Two lead batteries of 2.1 kg lie end to end across a rover's floor. Straps hold them down; one of these parts at each outer end keeps them from sliding sideways.

- Battery end: 65 mm wide, 94 mm high, standing on the floor.
- A foam pad, 40 wide and 30 high, is glued to this part. It is squeezed to 3.5 mm against the battery.
- Floor: 1.2 mm aluminium sheet, open to both sides while the part is fitted.
- A shelf begins 35 mm beyond the battery's end, 15 mm above the floor.
- Load: both batteries at 3 g sideways, 124 N, acting 20 mm above the floor.
- Two a year.

A bent angle does this job: one leg for the pad, one foot on the floor. It is laser-cut and folded from 5052, which bends without cracking and needs no tool of its own for two pieces.

Thickness is settled at the bend. 124 N at 20 mm gives 2.5 N m. On a section 50 mm long and 2 mm thick that is about 74 MPa, well under the sheet's yield of some 190. The floor's 1.2 mm sheet would reach about 207 MPa and begin to yield.

The leg is 36 mm high, which backs the whole 30 mm pad. The 50 mm length leaves 5 mm beside it at each end. The foot is 20 mm deep, so it ends more than 10 mm before the shelf. Two 4.1 mm holes for blind rivets stand 12 mm from the battery-side face, where the rivet heads clear the bend.

The part in FreeCAD (millimetres):

```python
"""Battery chock."""

import math

import FreeCAD as App
import Part
from FreeCAD import Vector

THICK = 2
BEND_R = 2
RIVET_HOLE = 4.1
CHOCK_L = 50
CHOCK_FOOT = 20
CHOCK_LEG = 36
CHOCK_RIVETS = [(-15, 12), (15, 12)]


def bent_angle(leg, foot, t, x):
    """Section of bent sheet: the outer faces run along y = 0 and z = 0."""
    c = BEND_R + t
    outer_mid = c - (BEND_R + t) * math.sqrt(0.5)
    inner_mid = c - BEND_R * math.sqrt(0.5)

    def line(a, b):
        return Part.LineSegment(Vector(x, *a), Vector(x, *b)).toShape()

    def arc(a, b, d):
        return Part.Arc(Vector(x, *a), Vector(x, *b), Vector(x, *d)).toShape()

    return Part.Face(Part.Wire([
        line((0, leg), (0, c)),
        arc((0, c), (outer_mid, outer_mid), (c, 0)),
        line((c, 0), (foot, 0)),
        line((foot, 0), (foot, t)),
        line((foot, t), (c, t)),
        arc((c, t), (inner_mid, inner_mid), (t, c)),
        line((t, c), (t, leg)),
        line((t, leg), (0, leg)),
    ]))


def make_battery_chock():
    """The face toward the battery's end is y = 0."""
    section = bent_angle(CHOCK_LEG, CHOCK_FOOT, THICK, -CHOCK_L / 2)
    chock = section.extrude(Vector(CHOCK_L, 0, 0))
    for x, y in CHOCK_RIVETS:
        chock = chock.cut(Part.makeCylinder(RIVET_HOLE / 2, THICK + 2, Vector(x, y, -1)))
    return chock


result = make_battery_chock()
Part.show(result)
```
